A tall lift cylinder stands on a ball seat in a driverless stacker. Near its top it needs a stay that keeps it upright but lets it follow the mast as that bends.

Datum: the cylinder's axis, at the lower edge of the cross member that carries the stay.
- Barrel 50 mm in diameter. A 58 mm collar begins 18 mm above the datum.
- The cylinder, about 17 kg, is lowered in from above; nothing below the collar exceeds 50 mm.
- The cross member is steel, 50 mm high, with its flat face 45 mm in front of the axis.
- Leave the barrel free by at least 6 mm fore and aft; hold it within 2 mm sideways.
- The lifting carriage passes 39 mm outboard of the axis and 70 mm behind it.
- The stay carries no lifting force.
- Dry indoor use; 600 a year.

The stay only steadies 17 kg, so a flat plate is enough: 5 mm S355, laser-cut and welded by its straight edge to the cross member.

The two freedoms differ, so the opening is a slot and not a round hole. It is 53 mm across and 64 mm along the truck, which leaves the barrel 1.5 mm each side and 7 mm fore and aft. The ring can stay closed, because the cylinder comes in from above and its 58 mm collar remains over the plate.

Outside, the plate is 64 mm wide. That leaves 5.5 mm of steel beside the slot and 7 mm of air to the passing carriage. It ends 39 mm behind the axis, well short of the carriage's path at 70. The rear corners are rounded to 25 mm, roughly following the slot.

The part in CadQuery (millimetres):

```python
"""Cylinder stay.

The origin is on the cylinder's axis at the plate's underside, 4 mm above the cross member's lower edge; y runs to the rear.
"""

import cadquery as cq

MAST_FRONT = 360
STAY_T = 5
STAY_W = 64
STAY_PLAY = (1.5, 7)
CYLINDERS = [(-211, 405), (211, 405)]
BARREL_D = 50

back, (across, along) = MAST_FRONT - CYLINDERS[0][1], STAY_PLAY

slot = (
    cq.Workplane("XY")
    .slot2D(BARREL_D + 2 * along, BARREL_D + 2 * across, 90)
    .extrude(STAY_T)
)

stay = (
    cq.Workplane("XY", origin=(0, back, 0))
    .box(STAY_W, STAY_W / 2 + along - back, STAY_T, centered=(True, False, False))
    .edges("|Z")
    .edges(">Y")
    .fillet(25)
    .cut(slot)
)

result = stay
```
